The skirt closes a robot's base at the bottom, all round and underneath. Datum: the base's axis and the floor; angles from the front (-y), positive toward the robot's left (+x).

It hangs on a steel plate with its underside at height 68, M4-tapped at radius 228, at ±20°, ±90° and ±163°. The body shells' lip, radius 261.5, enters it from above; their edge is at 79.3.

Through it pass two sprung tyres, 44 wide and 200 across, at x ±142, which can drop 10 mm, and five swivelling casters. One, at radius 193 in front, sweeps 55.5 mm; four at radius 207, ±50° and ±130°, sweep 41. At the rear a charging block, 110 × 41, is centred at height 58. A flexible light strip, 5 × 5, runs round at radius 255.5 to 260.5 and shines on the floor; its plug needs a way in at 155°.

Sills are 10 mm high. Shoes will kick it. Fire-enclosure duty; 1,500 a year.

Rim, floor pan and light channel come out of one mould as one piece, in ABS V0 with 3 mm walls. The rim is 530 mm across at height 79. The underside is 22 mm above the floor, more than twice the sill.

A moulding this wide varies in shrinkage. The six screw holes are therefore radial slots, 4.5 × 6 mm, which give M4 screws about 1 mm either way. They sit on hollow posts that rise from the pan to the plate, with the heads sunk in 11 mm wells.

The caster openings leave 2.5 mm round each sweep. They end at radius 251, just inside the wall of the light channel, which starts at 252. The tyres get openings of 56 × 164 mm.

The channel is 6 mm deep and about 6 mm wide and opens downward. The charging notch has sides that lean 3°, because the mould's halves slide shut along them.

The part in FreeCAD (millimetres):

```python
"""Skirt."""

import FreeCAD as App
import Part
from FreeCAD import Vector
from math import cos, radians, sin, tan

CLEAR = {3: 3.4, 4: 4.5, 5: 5.5, 6: 6.6}
WALL = 3
DRAFT = 1
SHUT_OFF = 3
CORNER_R = WALL / 2
ROOT_R = 0.8
WELL_FLOOR = 2.5
SIDES = (1, -1)
DOWN = Vector(0, 0, -1)
UP = Vector(0, 0, 1)


def bearing(radius, angle):
    """A place in plan, so many degrees from the front toward the left side."""
    return radius * sin(radians(angle)), -radius * cos(radians(angle))


SKIRT_R, SKIRT_BOTTOM, SKIRT_TOP = 265, 22, 79
SKIRT_ANGLES, SKIRT_SLOT, SKIRT_WELL_D = [s * a for s in SIDES for a in (20, 90, 163)], 6, 11  # radial slots take up the scatter of the skirt's shrinkage
SKIRT_SCREWS = [bearing(228, a) for a in SKIRT_ANGLES]
BAND_R, BAND_ROOF, BAND, BAND_CORNER, BAND_LEAD, BAND_SLOT = 255, 28, 5, 0.5, 155, (12, 5.2)  # channel of the light band, and the way for its plug
PLATE_Z = 68
TYRE_W = 44
TRACK = 284
CASTER_CIRCLE = 207
CASTER_ANGLE = 50
# radius, trail, places
FRONT_CASTER = (37.5, 18, [bearing(193, 0)])
SIDE_CASTER, REAR_CASTER = ((25, 16, [bearing(CASTER_CIRCLE, s * a) for s in SIDES]) for a in (CASTER_ANGLE, 180 - CASTER_ANGLE))
SWIVEL_ROOM = 2.5
CHARGE_Z = 58
CHARGE_BLOCK = (110, 41)


def pin(point, way, d, length, draft=DRAFT):
    """A drafted round that is d across at its tip and widens that way."""
    return Part.makeCone(d / 2, d / 2 + length * tan(radians(draft)), length, point, way)


def rims(edges, centres):
    """Those of the edges that are circles about these points."""
    return [edge for edge in edges if isinstance(edge.Curve, Part.Circle) and any((edge.Curve.Center - centre).Length < 0.01 for centre in centres)]


def well(point, way, d, length, draft=DRAFT):
    """The room of a screw's well: a drafted round with a rounded floor."""
    room = pin(point, way, d, length, draft)
    return room.makeFillet(ROOT_R, rims(room.Edges, [point]))


def blended_outline(points):
    """A face through (u, v, setback), with a conic blend that starts so far from each corner."""
    corners = [Vector(u, 0, v) for u, v, _ in points]
    ends = [[corners[k] + (corners[(k + step) % len(points)] - corners[k]).normalize() * points[k][2] for step in (-1, 1)] for k in range(len(points))]
    edges = []
    for k, (start, end) in enumerate(ends):
        edges.append(Part.LineSegment(ends[k - 1][1], start).toShape())
        if points[k][2]:
            blend = Part.BezierCurve()
            blend.setPoles([start, corners[k], end])
            edges.append(blend.toShape())
    return Part.Face(Part.Wire(edges))


def rounded_rectangle(length, width, r, z):
    x, y = length / 2 - r, width / 2 - r
    return Part.Wire([
        Part.LineSegment(Vector(-x, -y - r, z), Vector(x, -y - r, z)).toShape(),
        Part.makeCircle(r, Vector(x, -y, z), UP, 270, 360),
        Part.LineSegment(Vector(x + r, -y, z), Vector(x + r, y, z)).toShape(),
        Part.makeCircle(r, Vector(x, y, z), UP, 0, 90),
        Part.LineSegment(Vector(x, y + r, z), Vector(-x, y + r, z)).toShape(),
        Part.makeCircle(r, Vector(-x, y, z), UP, 90, 180),
        Part.LineSegment(Vector(-x - r, y, z), Vector(-x - r, -y, z)).toShape(),
        Part.makeCircle(r, Vector(-x, -y, z), UP, 180, 270),
    ])


def drafted_opening(point, length, width, r, depth, angle=0):
    """A rounded rectangle that goes down from the point and widens that way."""
    grow = depth * tan(radians(DRAFT))
    opening = Part.makeLoft([rounded_rectangle(length, width, r, 0),
                             rounded_rectangle(length + 2 * grow, width + 2 * grow, r + grow, -depth)], True, True)
    return opening.transformed(App.Placement(point, App.Rotation(UP, angle)).toMatrix())


def slot(point, length, width, height, angle):
    """A slot of this overall length that goes up from the point."""
    r = width / 2
    x = length / 2 - r
    outline = Part.Wire([
        Part.LineSegment(Vector(-x, -r, 0), Vector(x, -r, 0)).toShape(),
        Part.Arc(Vector(x, -r, 0), Vector(x + r, 0, 0), Vector(x, r, 0)).toShape(),
        Part.LineSegment(Vector(x, r, 0), Vector(-x, r, 0)).toShape(),
        Part.Arc(Vector(-x, r, 0), Vector(-x - r, 0, 0), Vector(-x, -r, 0)).toShape(),
    ])
    solid = Part.Face(outline).extrude(Vector(0, 0, height))
    return solid.transformed(App.Placement(point, App.Rotation(UP, angle)).toMatrix())


SKIRT_RIM, SKIRT_STEP = SKIRT_R - (SKIRT_TOP - SKIRT_BOTTOM) * tan(radians(DRAFT)), BAND_ROOF + WALL


def skirt_outside():
    channel = [(BAND_R - 0.3, SKIRT_BOTTOM, WALL), (BAND_R, BAND_ROOF, BAND_CORNER), (SKIRT_RIM - WALL, BAND_ROOF, BAND_CORNER), (SKIRT_RIM - WALL + 0.3, SKIRT_BOTTOM, 0)]
    return [(0, SKIRT_BOTTOM, 0), *channel, (SKIRT_RIM - 0.8, SKIRT_BOTTOM, 0), (SKIRT_RIM, SKIRT_BOTTOM + 0.8, 0), (SKIRT_R, SKIRT_TOP, 0), (0, SKIRT_TOP, 0)]


def skirt_room():
    floor = SKIRT_BOTTOM + WALL
    outline = blended_outline([(0, floor, 0), (BAND_R - WALL - 0.3, floor, CORNER_R), (BAND_R - WALL, SKIRT_STEP, WALL), (SKIRT_RIM - WALL + 0.15, SKIRT_STEP, CORNER_R),
                               (SKIRT_R - WALL, SKIRT_TOP, 0), (0, SKIRT_TOP, 0)])
    return outline.revolve(Vector(0, 0, 0), UP, 360)


def skirt_wells():
    return [well(Vector(x, y, PLATE_Z - WELL_FLOOR), DOWN, SKIRT_WELL_D, 50, 2) for x, y in SKIRT_SCREWS]


def charge_notch():
    height = 45
    x, y, z = (CHARGE_BLOCK[0] + 1) / 2, SKIRT_R - 15, CHARGE_Z - CHARGE_BLOCK[1] / 2 - 0.5
    top_x = x + height * tan(radians(SHUT_OFF))
    outline = Part.makePolygon([Vector(-x, y, z), Vector(x, y, z), Vector(top_x, y, z + height), Vector(-top_x, y, z + height), Vector(-x, y, z)])
    return Part.Face(outline).extrude(Vector(0, 30, 0))


BAND_END = bearing(BAND_R + 0.5 + BAND / 2, BAND_LEAD)

part = blended_outline(skirt_outside()).revolve(Vector(0, 0, 0), UP, 360)
part = part.cut(skirt_room())
posts = [pin(Vector(x, y, PLATE_Z), DOWN, SKIRT_WELL_D + 5, PLATE_Z - SKIRT_BOTTOM - 1, 2) for x, y in SKIRT_SCREWS]  # posts on the floor pan
part = part.fuse(posts).removeSplitter()
part = part.makeFillet(CORNER_R, rims(part.Edges, [Vector(x, y, SKIRT_BOTTOM + WALL) for x, y in SKIRT_SCREWS]))
part = part.cut(skirt_wells())
part = part.cut([slot(Vector(x, y, PLATE_Z - WELL_FLOOR), SKIRT_SLOT, CLEAR[4], WELL_FLOOR, angle + 90) for (x, y), angle in zip(SKIRT_SCREWS, SKIRT_ANGLES)])

openings = []
opening_z = SKIRT_BOTTOM + WALL + CORNER_R
for radius, trail, places in (FRONT_CASTER, SIDE_CASTER, REAR_CASTER):
    for x, y in places:
        openings.append(pin(Vector(x, y, opening_z), DOWN, 2 * (radius + trail + SWIVEL_ROOM), WALL + CORNER_R))
for s in SIDES:
    openings.append(drafted_opening(Vector(s * TRACK / 2, 0, opening_z), TYRE_W + 12, 164, 10, WALL + CORNER_R))
part = part.cut(openings)

part = part.cut(drafted_opening(Vector(*BAND_END, SKIRT_STEP + CORNER_R), *BAND_SLOT, 1, WALL + CORNER_R + BAND_CORNER, BAND_LEAD))
part = part.cut(charge_notch())

result = part
Part.show(result)
```
